A glass code disc has to turn with the rear end of a motor shaft, and this part joins the two. Use the shaft's end face as zero, positive away from the motor.

The shaft ends in a stub 9.98 across and 10 long, with an M4 thread 10 deep in its end. The disc is 30 across, 14 in the bore and 1 thick. Its near face must lie at 6, square to the axis, and it will be bonded. A sensor board sits at 9.7 and nothing may touch it. The stub comes out through a fixed 20 bore that ends at -4.5.

Speed is up to 3000 rpm in both directions, with quick reversals, at around 90 °C. The disc's centring decides the accuracy of the motor. The part goes on and off from the rear. We build 10,000 motors a year, with one in each.

Centring and squareness decide everything, so it is turned from 6061 bar: the socket first, then the disc seat with the part held by its body.

A 10 socket, 6 deep, fits the 9.98 stub. At exactly those sizes the hub can sit 0.01 off centre, and tolerances add to that. Both drawings need a close one: with the socket at 10 to 10.009 and the stub at 9.971 to 9.98, the hub can sit up to 0.019 off centre. Its floor bears on the shaft end and sets the height. The body is 16 across, which leaves 2 a side in the fixed bore.

One M4 screw through the middle clamps a web 2.5 thick. Its head sits in an 8 counterbore and ends at 6.5, below the hub's top at 7 and clear of the board at 9.7.

The disc lies on a flange 24 across and 2 thick, round a 13.9 pilot. That leaves 0.05 a side for glue. It is also room for the disc to sit off centre, so the disc should be trued while the glue sets.

The part in CadQuery (millimetres):

```python
"""Encoder hub."""

import cadquery as cq

CLEARANCE = {3: 3.4, 4: 4.5, 6: 6.6}
EDGE_BREAK = 0.3
BOND_LINE = 0.05
STUB_D = 10
STUB_THREAD = 4
HUB_D = 16
HUB_SOCKET = 6
HUB_WEB = 2.5
HUB_FLANGE = (24, 2)
HUB_SEAT = 6
HUB_COUNTERBORE = 8
DISC_BORE = 14
DISC_THICK = 1


def section(points):
    """The half section (r, z) of a round shape."""
    return cq.Workplane("XZ").polyline(points).close()


HUB_TOP = HUB_SEAT + DISC_THICK
HUB_PILOT_R = DISC_BORE / 2 - BOND_LINE
HUB_OUTSIDE_FRONT = [
    (HUB_D / 2 - EDGE_BREAK, -HUB_SOCKET),
    (HUB_D / 2, EDGE_BREAK - HUB_SOCKET),
    (HUB_D / 2, HUB_SEAT - HUB_FLANGE[1]),
    (HUB_FLANGE[0] / 2, HUB_SEAT - HUB_FLANGE[1]),
]
HUB_OUTSIDE_REAR = [
    (HUB_PILOT_R - EDGE_BREAK, HUB_TOP),
    (HUB_PILOT_R, HUB_TOP - EDGE_BREAK),
    (HUB_PILOT_R, HUB_SEAT),
    (HUB_FLANGE[0] / 2, HUB_SEAT),
]
HUB_SOCKET_BORE = [
    (STUB_D / 2 + EDGE_BREAK, -HUB_SOCKET),
    (STUB_D / 2, EDGE_BREAK - HUB_SOCKET),
    (STUB_D / 2, 0),
    (CLEARANCE[STUB_THREAD] / 2, 0),
]

hub = section([
    *HUB_OUTSIDE_FRONT,
    *HUB_OUTSIDE_REAR[::-1],
    (HUB_COUNTERBORE / 2, HUB_TOP),
    (HUB_COUNTERBORE / 2, HUB_WEB),
    (CLEARANCE[STUB_THREAD] / 2, HUB_WEB),
    *HUB_SOCKET_BORE[::-1],
]).revolve(360, (0, 0, 0), (0, 1, 0))

result = hub
```
